- The piston works the clamp of a boring spindle. Its cylinder turns at 4,000 rpm, and the piston turns with it.
- Datum: the flat face of the cylinder's rear cover. The 114.3 mm bore runs to 61 mm. The front wall stands at 65 mm, with a recess 62 mm across down to 70 mm.
- Stroke is 42 mm, stopped by the cover and by the recess floor.
- Clamp air enters through a 63 mm opening in the middle of the cover.
- The 25 mm rod has an 18 mm seat and an M16 x 1.5 tail ending 27 mm behind its shoulder. Washer and nut are 30 mm across and 17.8 mm high; the nut gets 80 N m.
- Two 8 mm drive pins, opposite each other on a 90 mm circle, need press seats 16 mm deep.
- Oiled air at 7 bar, less 0.2 bar in a valve, pushes with 7.0 kN.
- 40 a year.

Two stops 70 mm apart and a 42 mm stroke leave 28 mm for the piston. I turn it from 6061-T6 bar, which keeps the overhung, spinning mass low, and cut the ring grooves and rod bore in one chucking so that they run true.

The rear hub is 74 mm across, so it lands on the cover outside the 63 mm opening. A notch 12 mm wide and 1.5 mm deep lets air past the seated hub to the whole rear face. In front, a 60 mm boss meets the recess floor while the rim stays 1 mm off the wall.

A pocket 40 mm wide and 20 mm deep sinks the nut and leaves 8 mm of metal under the washer. The rim is 113.8 mm in diameter. A guide ring carries it, so aluminium doesn't rub on the bore, and a 5.3 mm O-ring squeezed by 14% seals it. The pin seats keep 4.5 mm of floor, so no air passes through them.

The part in FreeCAD (millimetres):

```python
"""Piston. z = 0 on its rear hub; hub and boss are the stroke stops."""

import FreeCAD as App
import Part
from FreeCAD import Vector

EDGE = 0.5  # broken edge
LEAD = 1  # lead-in
SLIP = 0.04  # play of spigots and sliding fits, off the shaft
CYLINDER_BORE = 114.3
PISTON_L, PISTON_PLAY, PISTON_HUB_D, PISTON_HUB_L, PISTON_NOTCH_W = 28, 0.5, 74, 1.5, 12
PISTON_FACE_Z, PISTON_BOSS_D = 22, 60  # a boss on its front enters a recess in the floor, which stays thick enough for the drive pins
PISTON_BORE, PISTON_POCKET_D, PISTON_POCKET_L = 18, 40, 20
PISTON_SEAL_Z, GUIDE_RING_Z, GUIDE_RING_W, GUIDE_RING_T = 7.5, 13, 6, 1.5
PIN_BUSH = (8, 12, 10)
PIN_SEAT_L = 16
PIN_CIRCLE = 90
PISTON_ORING = (105, 5.3)
GLAND_DEEP = {5.3: 4.55, 2.65: 2.1, 2: 1.6, 1.8: 1.4, 1.5: 1.15}
GLAND_WIDE = {5.3: 6.2, 2.65: 3.6, 2: 2.8, 1.8: 2.5, 1.5: 2}


def half_section(*corners):
    """Half the section of a turned piece. A corner is (diameter, z); a third value chamfers it or, if negative, rounds it.

    The first corner stays sharp; rounded corners are square.
    """
    points = [Vector(d / 2, 0, z) for d, z, *_ in corners]
    edges = []
    here = points[0]
    for i in range(1, len(points)):
        point = points[i]
        size = corners[i][2] if len(corners[i]) == 3 else 0
        back = (points[i - 1] - point).normalize() * abs(size)
        ahead = (points[(i + 1) % len(points)] - point).normalize() * abs(size)
        start, end = point + back, point + ahead
        edges.append(Part.LineSegment(here, start).toShape())
        if size > 0:
            edges.append(Part.LineSegment(start, end).toShape())
        elif size < 0:
            middle = point + (back + ahead) * (1 - 0.5 ** 0.5)
            edges.append(Part.Arc(start, middle, end).toShape())
        here = end
    edges.append(Part.LineSegment(here, points[0]).toShape())
    return Part.Face(Part.Wire(edges))


def turned(*corners):
    return half_section(*corners).revolve(Vector(0, 0, 0), Vector(0, 0, 1), 360)


def groove(d, z, width, root):
    """Corners of a groove in the diameter d, in rising z."""
    return (d, z - width / 2), (root, z - width / 2), (root, z + width / 2), (d, z + width / 2)


def oring_groove(d, z, ring):
    return groove(d, z, GLAND_WIDE[ring[1]], d - 2 * GLAND_DEEP[ring[1]])


def bush_seat(d, depth):
    """A flat-bottomed seat down from z = 0, with a lead-in."""
    return turned((0, 0), (d + 2 * EDGE, 0), (d, -EDGE), (d, -depth), (0, -depth))


def spaced(count):
    return [360 * k / count for k in range(count)]


def on_circle(d, angles, z):
    """Places on a bolt circle."""
    return [App.Rotation(Vector(0, 0, 1), angle).multVec(Vector(d / 2, 0, z)) for angle in angles]


PIN_PLACES = on_circle(PIN_CIRCLE, spaced(2), PISTON_FACE_Z)
GUIDE_RING_D = CYLINDER_BORE - 2 * SLIP

rim, front = CYLINDER_BORE - PISTON_PLAY, PISTON_FACE_Z
band = GUIDE_RING_D - 2 * GUIDE_RING_T
piston = turned(
    (PISTON_POCKET_D, 0), (PISTON_HUB_D, 0), (PISTON_HUB_D, PISTON_HUB_L), (rim, PISTON_HUB_L, LEAD), (rim, front, LEAD), (PISTON_BOSS_D, front, -LEAD),
    (PISTON_BOSS_D, PISTON_L, EDGE), (PISTON_BORE, PISTON_L, EDGE), (PISTON_BORE, PISTON_POCKET_L), (PISTON_POCKET_D, PISTON_POCKET_L))
piston = piston.cut(turned(*oring_groove(CYLINDER_BORE, PISTON_SEAL_Z, PISTON_ORING)))
piston = piston.cut(turned(*groove(CYLINDER_BORE, GUIDE_RING_Z + GUIDE_RING_W / 2, GUIDE_RING_W, band)))
notch = Part.makeBox(PISTON_NOTCH_W, rim, PISTON_HUB_L, Vector(-PISTON_NOTCH_W / 2, -rim / 2, 0))
piston = piston.cut(notch)  # lets the air past the seated hub
for place in PIN_PLACES:
    piston = piston.cut(bush_seat(PIN_BUSH[0], PIN_SEAT_L).translated(place))

result = piston.removeSplitter()
Part.show(result)
```
